A servo motor drives the roll axis of a robot's wrist through a long shaft and one pair of spur gears. This is the small gear with its shaft.

Datum: front face of the rear bearing; z forward.
- Mating wheel: module 2, 66 teeth, z = 37 to 53, centre distance 84 mm; ratio 11 to 3.
- A second wheel, 136 mm over its teeth, turns on the mating wheel's axis, z = 9 to 31; the shaft must clear it.
- Rear bearing 20 × 42 × 12, z = -12 to 0. Front bearing 15 × 32 × 9, z = 58.6 to 67.6.
- Oil seal for a 20 mm shaft, z = -20 to -13.
- Drive sleeve: internal involute spline, module 1, 18 teeth, 20° pressure angle, ending at z = -64; it slides on from behind and rocks slightly.
- 22.5 N m peak, up to 4,400 rpm, both directions.
- Both bearings are fitted before the shaft goes into its housing.
- 800 a year.

The ratio gives 18 teeth. Their root circle is 31 mm, so a loose gear on a 20 mm shaft would have a 5.5 mm wall before any keyway. I cut the teeth on the shaft itself.

At peak the tooth force is 22.5 N m / 18 mm = 1,250 N, about 125 MPa at the root over the wheel's 16 mm. The pinion's teeth are 18 mm wide, so the wheel stays covered if it sits 1 mm off. The weakest section is the 15.4 mm relief behind the spline, at 31 MPa in torsion.

Diameters fall toward both ends. The spline is 19.6 mm over its teeth, so the rear bearing passes over it; the front bearing goes on a 15 mm journal. The seal needs more care: its free lip is about 1 mm smaller than the shaft, so it would drag over the bare spline's teeth, and behind the relief a plain 0.5 mm chamfer at 45° would start at 19 mm, where the lip needs 18 mm. So the rear end of the 20 mm length has a 15° ramp from 18 mm, 3.75 mm long. At assembly a thin sleeve with a tapered nose covers the spline and the relief, up to the ramp, while the seal passes; it is then drawn off to the rear. A 26 mm shoulder locates the rear bearing. It runs on to the teeth, and clears the second wheel by 84 - 68 - 13 = 3 mm.

42CrMo4 is turned and hobbed, then induction-hardened from the seal track to the teeth, because the lip would wear a soft shaft. The journals are ground.

CAD program (build123d, mm):

```python
"""A4 pinion, of the wrist's roll axis. z points forward; the brief's datum, the front face of the rear bearing, lies at z = 793."""

import math
from collections import namedtuple
from build123d import *

LEAD_IN = 0.5
RAMP = 15  # degrees, of an edge that a seal is pushed over
SNUG = 0.01  # of a bearing on its shaft: the mean interference of k5
FLOAT = 0.4  # along a shaft whose two bearings sit in different pieces
BACKLASH = 0.12
SPLINE_PLAY = 0.03
SMALL_SPLINE = (0.5, 22)
LARGE_SPLINE = (0.5, 48)
SLEEVE_SPLINE = (1, 18)
HOB_ROOM = {SMALL_SPLINE: 5, LARGE_SPLINE: 6.5, SLEEVE_SPLINE: 10}
REAM_ROOM = 2  # drilled under a blind reamed hole
PITCH = {3: 0.5, 4: 0.7, 5: 0.8, 6: 1, 8: 1.25, 10: 1.5, 12: 1.75, 16: 2, 20: 2.5, 24: 3}
KEY = {6: (6, 3.5, 2.8), 10: (8, 5, 3.3)}  # DIN 6885 by width: height, depth in the shaft, depth in the hub
Round = namedtuple("Round", "outside inside threads ramps", defaults=((), (), ()))  # steps (d, from, to); threads (d, pitch, from, to, male); ramps (z, d there, 1 outside or -1 inside)
Teeth = namedtuple("Teeth", "module count z0 z1")
Shaft = namedtuple("Shaft", "blank teeth keyways holes splines sockets flats backlash", defaults=((),) * 6 + (BACKLASH,))  # splines and their sockets are Teeth


def right(x, y=0, z=0):
    return Plane((x, y, z), (0, 1, 0), (1, 0, 0))


def left(x, y=0, z=0):
    return Plane((x, y, z), (0, 1, 0), (-1, 0, 0))


def up(z, x=0, y=0):
    return Plane((x, y, z), (1, 0, 0), (0, 0, 1))


def polar(radius, angle, centre=(0, 0)):
    return centre[0] + radius * math.cos(math.radians(angle)), centre[1] + radius * math.sin(math.radians(angle))


def corners(u, v, centre=(0, 0)):
    return tuple((centre[0] + a * u, centre[1] + b * v) for a, b in ((-1, -1), (1, -1), (1, 1), (-1, 1)))


def oblong(u0, u1, v0, v1, r=0):
    return (u0, v0, r), (u1, v0, r), (u1, v1, r), (u0, v1, r)


def outline(points):
    """The face inside corners (u, v) or (u, v, radius)."""
    spots, rim = [Vector(p[0], p[1]) for p in points], []
    for k, (point, here) in enumerate(zip(points, spots)):
        radius = point[2] if len(point) > 2 else 0
        a, b = (spots[k - 1] - here).normalized(), (spots[(k + 1) % len(spots)] - here).normalized()
        half = math.radians(a.get_angle(b)) / 2
        back = radius / math.tan(half)
        rim.append((here + a * back, here + (a + b).normalized() * (radius / math.sin(half) - radius), here + b * back) if radius else (here,))
    edges = []
    for corner, following in zip(rim, rim[1:] + rim[:1]):
        if len(corner) == 3:
            edges.append(Edge.make_three_point_arc(*corner))
        if (following[0] - corner[-1]).length > 1e-6:
            edges.append(Edge.make_line(corner[-1], following[0]))
    return Face(Wire(edges))


def pad(at, points, z0, z1, mode=Mode.ADD):
    extrude(at.offset(z0) * outline(points), z1 - z0, dir=at.z_dir, mode=mode)


def turn(profile, at=Plane.XY, mode=Mode.ADD):
    """Revolves corners (diameter, z) or (diameter, z, radius) about the z axis of at."""
    half = Plane(at.origin, at.x_dir, -at.y_dir) * outline([(p[0] / 2, *p[1:]) for p in profile])
    revolve(half, Axis(at.origin, at.z_dir), mode=mode)


def rods(at, spots, d, z0, z1):
    return [Solid.make_cylinder(d / 2, z1 - z0, Plane(at.from_local_coords((u, v, z0)), at.x_dir, at.z_dir)) for u, v in spots]


def pitch_of(holes):
    return holes.pitch or PITCH[holes.d]


def drill(*groups):
    """Under a blind thread the tap drill goes three pitches further."""
    cores = [rod for holes in groups if holes.kind == "tap" and not holes.through
             for rod in rods(holes.at, holes.spots, holes.d - pitch_of(holes), -holes.depth - 3 * pitch_of(holes), -holes.depth)]
    cores += [holes.at * Pos(u, v, -holes.depth) * Rot(180, 0, 0) * Solid.make_cone(holes.d / 2, 0, 0.3 * holes.d)
              for holes in groups if holes.kind == "drill" and not holes.through for u, v in holes.spots]
    cores += [rod for holes in groups if holes.kind == "ream" and not holes.through
              for rod in rods(holes.at, holes.spots, holes.d - 0.3, -holes.depth - REAM_ROOM, -holes.depth)]
    cores += [holes.at * Pos(u, v) * Rot(180, 0, 0) * Solid.make_cone(holes.sink / 2, 0, holes.sink / 2) for holes in groups if holes.sink for u, v in holes.spots]
    if groups:
        add([rod for holes in groups for rod in rods(holes.at, holes.spots, holes.d, -holes.depth, 0)] + cores, mode=Mode.SUBTRACT)


def stepped(steps, side, ramps=()):
    """The corners of a run of steps, with a lead-in or a ramp on each outer edge; side is 1 on a shaft and -1 in a bore."""
    def edge(d, z, way):
        mouth = next((mouth for at, mouth, on_side in ramps if on_side == side and math.isclose(at, z)), None)
        return [(mouth, z), (d, z + way * abs(mouth - d) / 2 / math.tan(math.radians(RAMP)))] if mouth else [(d - 2 * side * LEAD_IN, z), (d, z + way * LEAD_IN)]

    points = []
    for k, (d, z0, z1) in enumerate(steps):
        low = k == 0 or side * (d - steps[k - 1][0]) > 2 * LEAD_IN
        high = k == len(steps) - 1 or side * (d - steps[k + 1][0]) > 2 * LEAD_IN
        points += edge(d, z0, 1) if low and d else [(d, z0)]
        points += edge(d, z1, -1)[::-1] if high and d else [(d, z1)]
    return [point for point, before in zip(points, [None] + points) if not ramps or point != before]


def lathe(blank):
    inside = blank.inside or [(0, blank.outside[0][1], blank.outside[-1][2])]
    turn(stepped(blank.outside, 1, blank.ramps) + stepped(inside, -1, blank.ramps)[::-1])


def half_tooth(module, count, radius, backlash=BACKLASH):
    """Half the angle that a 20 degree involute tooth fills at that radius."""
    pitch_radius, pressure = module * count / 2, math.radians(20)
    there = math.acos(min(1, pitch_radius * math.cos(pressure) / radius))
    return math.degrees(math.pi / 2 / count - backlash / 2 / pitch_radius + math.tan(pressure) - pressure - math.tan(there) + there)


def tip_of(teeth):
    return teeth.module * (teeth.count + 2)


def hob(teeth, backlash=BACKLASH):
    """Cuts the gaps; a tooth stands on +x."""
    module, count, z0, z1 = teeth
    root, tip = module * (count / 2 - 1.25), module * (count / 2 + 1.05)
    foot = max(module * count / 2 * math.cos(math.radians(20)), root + 0.25 * module)
    edges = []
    for k in range(count):
        rise, fall, following = ([polar(r, 360 * n / count + side * half_tooth(module, count, r, backlash)) for r in (root, foot, (foot + tip) / 2, tip)]
                                 for n, side in ((k, -1), (k, 1), (k + 1, -1)))
        edges += [Edge.make_line(*rise[:2]), Edge.make_three_point_arc(*rise[1:]), Edge.make_line(rise[3], fall[3]),
                  Edge.make_three_point_arc(*fall[:0:-1]), Edge.make_line(fall[1], fall[0]), Edge.make_line(fall[0], following[0])]
    extrude(up(z0) * Face(Wire.make_circle(tip + module), [Wire(edges)]), z1 - z0, dir=(0, 0, 1), mode=Mode.SUBTRACT)


def crest(spline):
    """The step of a shaft that an involute spline is hobbed on."""
    return spline.module * (spline.count + 1.6), spline.z0, spline.z1


def relief(spline, way):
    """The step that the hob runs out in, above (1) or below (-1) the spline."""
    z = spline.z1 if way > 0 else spline.z0
    return spline.module * (spline.count - 2.6), *sorted((z, z + way * HOB_ROOM[spline[:2]]))


def socket_outline(socket):
    module, count = socket[:2]
    radii = [module * (count / 2 + height) for height in (-0.7, -0.2, 0.3, 0.9)]
    return [polar(r, 360 * k / count + side * half_tooth(module, count, r, 0)) for k in range(count) for side in (-1, 1) for r in radii[::-side]]


def spline_socket(socket):
    pad(Plane.XY, socket_outline(socket), socket.z0, socket.z1, Mode.SUBTRACT)


def broach(way):
    pad(Plane.XY, oblong(0, way.d / 2 + KEY[way.width][2], -way.width / 2, way.width / 2), way.z0, way.z1, Mode.SUBTRACT)


def flat_faces(flats):
    return [(at(side * flats.across / 2, 0, (flats.z0 + flats.z1) / 2), corners(flats.d / 2, (flats.z1 - flats.z0) / 2)) for at, side in ((right, 1), (left, -1))]


GEARBOX_FLOOR = 793
GEARBOX_JOINT = 852
WHEEL_TEETH, PINION_TEETH = 66, 18
WHEELS = {"A4": Teeth(2, WHEEL_TEETH, 830, 846), "A5": Teeth(2, WHEEL_TEETH, 802, 824)}
PINION_END = 696
PINION_SPLINE = Teeth(*SLEEVE_SPLINE, PINION_END, PINION_END + 35)
SEAL_RAMP = (PINION_SPLINE.z1 + HOB_ROOM[SLEEVE_SPLINE], 18, 1)  # for the oil seal's lip, which passes the spline on a thin fitting sleeve


def wrist_pinion(axis):
    teeth = Teeth(2, PINION_TEETH, WHEELS[axis].z0 - 1, WHEELS[axis].z1 + 1)
    return Shaft(Round([crest(PINION_SPLINE), relief(PINION_SPLINE, 1), (20 + SNUG, PINION_SPLINE.z1 + HOB_ROOM[SLEEVE_SPLINE], GEARBOX_FLOOR), (26, GEARBOX_FLOOR, teeth.z0),
                        (tip_of(teeth), teeth.z0, teeth.z1), (20, teeth.z1, GEARBOX_JOINT - FLOAT), (15 + SNUG, GEARBOX_JOINT - FLOAT, GEARBOX_JOINT + 9)],
                       ramps=[SEAL_RAMP]), [teeth], splines=[PINION_SPLINE])


A4_PINION = wrist_pinion("A4")
shaft = A4_PINION

with BuildPart() as piece:
    lathe(shaft.blank)
    for teeth in shaft.teeth:
        hob(teeth, shaft.backlash)
    for spline in shaft.splines:
        hob(spline, SPLINE_PLAY)
    for socket in shaft.sockets:
        spline_socket(socket)
    for way in shaft.keyways:
        broach(way)
    for flats in shaft.flats:
        for at, points in flat_faces(flats):
            pad(at, points, 0, flats.d / 2, Mode.SUBTRACT)
    drill(*shaft.holes)

result = piece.part
```
